Drone hub's floor, roof 118 mm above, 50 a year, outdoors. Datum: hub axis; arms every 45° from 22.5°, each lifting 236 N at radius 1,100.

M4 screws: arm blocks at radii 264 and 394, ±28 across; panel posts at radius 358, between arms; board columns at radius 98, from 45° every 90°. On axes turned 45°: post sockets at (±323.3, ±155), four M4 on a 40 circle, from 45° every 90°; leg sockets at (±150.8, ±364), M4 at (±25.9, ±10.7).

Panels, radius 363 to 365, have tabs 20 wide at ±70.

At 0° and 180°: inlets 20 x 46 at 305, M3 ±30 across; switches at 226, M3 at ±(33, 21). At 90° and 270°: regulators at 190, M3 at ±(10 across, 23 along). Antennas, 6.35: (-270, -200), (-176, -150), (239, -215), (280, -190).

Sling cords need the rim clear beyond radius 410, 8 to 22 beside each arm, alternating sides, anticlockwise first.

The plate ties eight arms together and carries the landing gear and the power units. Most of its load lies in its own plane. An arm's moment at the outer block is 236 x 0.706 = 167 N m; with a roof plate about 120 mm above, that becomes a pull of 1.4 kN, or about 5 MPa in a lobe 76 mm wide and 4 mm thick.

I rout it from phenolic laminate, which insulates under the switches and inlets. One flat sheet needs no tooling, and every hole comes from the same set-up.

The outline is an octagon with a lobe under each arm, out to radius 422, so that the outer block's screws have material round them. Each lobe is notched back to radius 404 where its cord passes. The panel slots are 26 x 2.5 mm, loose enough to drop a panel in by hand. Long slots under six arms and two 130 x 56 mm windows take out weight where nothing is screwed down.

The model, in CadQuery:

```python
"""Bottom plate."""

import math
import cadquery as cq

ARM_COUNT = 8
ARM_STEP = 360 / ARM_COUNT
HEADING = 45  # direction of the skids
CLEAR = {3: 3.4, 4: 4.5, 5: 5.5, 6: 6.6, 8: 8.4}
PLATE_T = 4
HUB_Z = 661  # underside of the bottom plate
BOTTOM_APOTHEM = 378
LOBE_END, LOBE_W, PLATE_CORNER = 422, 76, 8
LOBE_NOTCH_R, LOBE_NOTCH_Y, LOBE_NOTCH_W, LOBE_NOTCH_CORNER, LOBE_EAR_CORNER = 404, 15, 22, 6, 3  # the plate is cut back beside each arm, where the taut sling passes
LEG_ARMS = [2, 3, 6, 7]  # the arms over the legs, in the order of QUARTERS
FLOOR_SLOTS = [((190, 90, 44), [0, 3, 4, 7]), ((325, 70, 24), LEG_ARMS)]  # and the arms that have one under them
FLOOR_WINDOW = (305, 130, 56)  # behind the panels at 90° and 270°
PANEL_OUT = 365
PANEL_T = 2
TAB_X = 70
TAB_SLOT = (26, 2.5)
PANEL_POST = 10  # square bar behind each panel
PANEL_POST_R = PANEL_OUT - PANEL_T - PANEL_POST / 2
ANTENNA_SPOTS = [(-270, -200), (-176, -150), (239, -215), (280, -190)]
SMA_HOLE = 6.5
BLOCK_RADII = (264, 394)
BLOCK_FOOT_Y = 28
CROSS_Z = 17
SKID_Z = CROSS_Z + 22
LEG_LEAN = 15.5
POST_V = 155
LEG_TOP_U = BLOCK_RADII[1] * math.sin(math.radians(ARM_STEP / 2))
LEG_V = BLOCK_RADII[1] * math.cos(math.radians(ARM_STEP / 2))
POST_U = LEG_TOP_U + (HUB_Z - SKID_Z) * math.tan(math.radians(LEG_LEAN))
POST_SCREW_R = 20
SLING_SIDES = (1, -1, 1, -1)  # each cord passes its arms on the side away from the nearest post or leg
COLUMN_R = 98
REGULATOR = (56, 30, 14)
SWITCH = (76, 52, 42)
REGULATOR_R = 190
SWITCH_X = 226
UNIT_INSET = 5
STUD_X = 28
FUSE_PITCH = 51
INLET, INLET_X = (20, 46, 3), SWITCH_X + STUD_X + FUSE_PITCH
INLET_WINDOW = (INLET[0] + 0.5, INLET[1] + 0.5, INLET[2])
INLET_SCREW_Y = 30


def polar(radius, angle):
    return radius * math.cos(math.radians(angle)), radius * math.sin(math.radians(angle))


def pos(x, y):
    return cq.Location((x, y, 0))


def turn(angle):
    return cq.Location((0, 0, 0), (0, 0, 1), angle)


def corners(size):
    """The two screw places of a boxed unit."""
    return [(s * (size[0] / 2 - UNIT_INSET), s * (size[1] / 2 - UNIT_INSET)) for s in (1, -1)]


ARM_ANGLES = [ARM_STEP * (k + 0.5) for k in range(ARM_COUNT)]
QUARTERS = [(1, 1), (-1, 1), (-1, -1), (1, -1)]
FRAME = turn(HEADING)
LEG_SOCKETS = [FRAME * pos(u * LEG_TOP_U, v * LEG_V) * turn(90 - 90 * u) for u, v in QUARTERS]  # x is the way of the lean
POST_SOCKETS = [FRAME * pos(u * POST_U, v * POST_V) for u, v in QUARTERS]
COLUMNS = [polar(COLUMN_R, HEADING + 90 * k) for k in range(4)]
SUPPLIES = [turn(angle) for angle in (0, 180)]  # the two packs' feeds; x runs from the hub's axis to the inlet
REGULATORS = [rail * turn(90) * pos(REGULATOR_R, 0) for rail in SUPPLIES]
SWITCHES, INLETS = ([rail * pos(x, 0) for rail in SUPPLIES] for x in (SWITCH_X, INLET_X))
INLET_SCREWS = [(0, INLET_SCREW_Y), (0, -INLET_SCREW_Y)]
FLOOR_UNIT_SCREWS = [
    unit * pos(x, y)
    for units, spots in ((SWITCHES, corners(SWITCH)), (REGULATORS, corners(REGULATOR)), (INLETS, INLET_SCREWS))
    for unit in units
    for x, y in spots
]
POST_SCREWS = [polar(POST_SCREW_R, 45 + 90 * k) for k in range(4)]
LEG_SCREW = polar(BLOCK_FOOT_Y, ARM_STEP / 2)
LEG_BOLTS = [
    socket * pos(x * LEG_SCREW[0], x * u * v * LEG_SCREW[1])
    for socket, (u, v) in zip(LEG_SOCKETS, QUARTERS)
    for x in (1, -1)
]  # the pair beside the root block


def hub_plate(apothem, notches):
    """An octagon with a lobe under each arm, and the panel posts' screw holes; notches: the side of each lobe that has one."""
    lobes = (
        cq.Workplane("XY")
        .polarArray(LOBE_END - LOBE_W / 2, ARM_STEP / 2, 360, ARM_COUNT)
        .rect(LOBE_W, LOBE_W)
        .extrude(PLATE_T)
    )
    notch_tools = (
        cq.Workplane("XY")
        .pushPoints([turn(angle) * pos(LOBE_END, side * LOBE_NOTCH_Y) for angle, side in zip(ARM_ANGLES, notches)])
        .rect(2 * (LOBE_END - LOBE_NOTCH_R), LOBE_NOTCH_W)
        .extrude(PLATE_T)
        .edges("|Z")
        .fillet(LOBE_NOTCH_CORNER)
    )
    octagon_radius = apothem / math.cos(math.radians(ARM_STEP / 2))
    return (
        cq.Workplane("XY")
        .polyline([polar(octagon_radius, angle) for angle in ARM_ANGLES])
        .close()
        .extrude(PLATE_T)
        .union(lobes)
        .edges("|Z")
        .fillet(PLATE_CORNER)
        .cut(notch_tools)
        # the notch mouths, not the ends of the lobes' corner rounds
        .edges("|Z")
        .filter(lambda e: LOBE_END < math.hypot(e.Center().x, e.Center().y) < LOBE_END + 1)
        .fillet(LOBE_EAR_CORNER)
        .polarArray(PANEL_POST_R, 0, 360, ARM_COUNT)
        .circle(CLEAR[4] / 2)
        .cutBlind(PLATE_T)
    )


plate = hub_plate(BOTTOM_APOTHEM, SLING_SIDES * 2)

for (radius, length, width), arms in FLOOR_SLOTS:
    plate = (
        plate.pushPoints([turn(ARM_ANGLES[k]) * pos(radius, 0) for k in arms])
        .slot2D(length, width)
        .cutBlind(PLATE_T)
    )

inlet_windows = (
    cq.Workplane("XY")
    .pushPoints(INLETS)
    .rect(*INLET_WINDOW[:2])
    .extrude(PLATE_T)
    .edges("|Z")
    .fillet(INLET_WINDOW[2])
)
tab_places = [
    turn(ARM_STEP * k) * pos(PANEL_OUT - PANEL_T / 2, y) for k in range(ARM_COUNT) for y in (TAB_X, -TAB_X)
]
block_screws = [
    turn(angle) * pos(radius, y) for radius in BLOCK_RADII for angle in ARM_ANGLES for y in (BLOCK_FOOT_Y, -BLOCK_FOOT_Y)
]
post_screws = [socket * pos(*spot) for socket in POST_SOCKETS for spot in POST_SCREWS]

plate = (
    plate.pushPoints([turn(angle) * pos(FLOOR_WINDOW[0], 0) for angle in (90, 270)])
    .slot2D(*FLOOR_WINDOW[1:], angle=90)
    .cutBlind(PLATE_T)
    .cut(inlet_windows)
    .pushPoints(tab_places)
    .slot2D(*TAB_SLOT, angle=90)
    .cutBlind(PLATE_T)
    .pushPoints(block_screws + LEG_BOLTS + post_screws)
    .circle(CLEAR[4] / 2)
    .cutBlind(PLATE_T)
    .pushPoints([pos(*spot) for spot in COLUMNS])
    .circle(CLEAR[4] / 2)
    .cutBlind(PLATE_T)
    .pushPoints(FLOOR_UNIT_SCREWS)
    .circle(CLEAR[3] / 2)
    .cutBlind(PLATE_T)
    .pushPoints([pos(*spot) for spot in ANTENNA_SPOTS])
    .circle(SMA_HOLE / 2)
    .cutBlind(PLATE_T)
)

result = plate
```
